Grippers bolt to this piece at the end of a 10 kg robot. The tool side is ISO 9409-1-40-4-M6: a 50 mm h8 rim, 25 mm H7 recess, four M6 on a 40 mm circle and one 6 mm H7 hole. The last 6 mm of the rim stay free for the tool.

Datum is the output face of the gear behind; the tool face lies 14 mm in front. The gear's turning boss is 31 mm across, with six M4 threads, 9 mm deep, on a 17 mm circle. Its fixed case starts 2.5 mm behind the datum and must not be touched. Gear grease can come through the middle, where we also want access to it. A zeroing block, 20 × 9 mm, sits opposite the 6 mm hole on two M3 screws 11 mm apart. Torque peaks at 30 N m. Coolant splashes it. 1,500 a year.

Tools are changed often, so threads and fits must last: C45 steel, turned, drilled and blackened.

The disc is 50 mm across and 16 mm thick. A 31 mm recess, 2 mm deep, fits over the gear's boss and centres the flange, and still leaves half a millimetre to the fixed case. The 25 mm tool recess is 6.5 mm deep. The six M4 heads are sunk below its floor, where no tool touches them. With about 6.5 kN each and a friction of 0.1, they grip 6 × 6,500 × 0.1 × 0.0085 = 33 N m, just above the 30 N m peak.

An M6 thread through the centre takes a plug, which shuts in the grease and opens for service. The plug goes in with threadlocker and the flange goes on with liquid sealant, or grease would creep between flange and boss and out past the M4 screws. The zeroing block gets a flat milled only in the rear 10 mm of the rim, so the front 6 mm stay round.

The model, in FreeCAD:

```python
"""Tool flange. z = 0 is its rear face, 2 mm behind the gear's output face; the tool face is at z = 16."""

import math
import FreeCAD as App
import Part
from FreeCAD import Vector

X, Y, Z = Vector(1, 0, 0), Vector(0, 1, 0), Vector(0, 0, 1)
PITCH = {3: 0.5, 4: 0.7, 5: 0.8, 6: 1, 8: 1.25, 10: 1.5, 12: 1.75, 14: 2}
CLEAR = {3: 3.4, 4: 4.5, 5: 5.5, 6: 6.6, 8: 9, 10: 11, 12: 13.5, 14: 15.5}
LEAD_IN = 0.5


def polar(r, angle, z=0):
    return Vector(r * math.cos(math.radians(angle)), r * math.sin(math.radians(angle)), z)


def circle(d, count, first=0, z=0):
    return [polar(d / 2, first + 360 * k / count, z) for k in range(count)]


def drilled(points, way, d, depth):
    """Cutters for plain holes that go in from the points along way."""
    return [Part.makeCylinder(d / 2, depth, p, way) for p in points]


def tapped(points, way, size, depth):
    """Cutters for blind threads. A blind thread has its core hole three pitches deeper."""
    core = round(size - PITCH[size] + 0.01, 1)
    bottoms = [p + way * depth for p in points]
    return drilled(points, way, size, depth) + drilled(bottoms, way, core, 3 * PITCH[size])


INDEX_BLOCK = (20, 9, 7)
TOOL_PLUG = 6  # it shuts the way to the gear's grease
WEB_BOTTOM, WEB_TOP = 2, 9.5

# ISO 9409-1-40-4-M6
TOOL_FLANGE = [  # (radius, z), up its outside and down its bore
    (25 - LEAD_IN, 0),
    (25, LEAD_IN),
    (25, 16 - LEAD_IN),
    (25 - LEAD_IN, 16),
    (12.5 + LEAD_IN, 16),
    (12.5, 16 - LEAD_IN),
    (12.5, WEB_TOP),
    (TOOL_PLUG / 2, WEB_TOP),
    (TOOL_PLUG / 2, WEB_BOTTOM),
    (15.5, WEB_BOTTOM),
    (15.5, LEAD_IN),
    (15.5 + LEAD_IN, 0),
]

TOOL_TAPS = tapped(circle(40, 4, 45, z=16), -Z, 6, 9)
TOOL_DOWEL = drilled([Vector(20, 0, 16)], -Z, 6, 7)
TOOL_INDEX_TAPS = tapped([Vector(-23, y, 5) for y in (-5.5, 5.5)], X, 3, 6)
TOOL_SINKS = drilled(circle(17, 6, z=WEB_TOP), -Z, 7.5, 4.2)
TOOL_BOLTS = drilled(circle(17, 6, z=WEB_TOP - 4.2), -Z, CLEAR[4], 3.3)

points = [Vector(r, 0, z) for r, z in TOOL_FLANGE]
half_section = Part.Face(Part.makePolygon(points + points[:1]))
part = half_section.revolve(Vector(0, 0, 0), Z, 360)

# the last 6 mm of the rim are free for the tool
part = part.cut(Part.makeBox(5, 40, INDEX_BLOCK[1] + 1, Vector(-28, -20, 0)))
part = part.cut(TOOL_TAPS + TOOL_DOWEL + TOOL_SINKS + TOOL_BOLTS + TOOL_INDEX_TAPS)

result = part.removeSplitter()
Part.show(result)
```
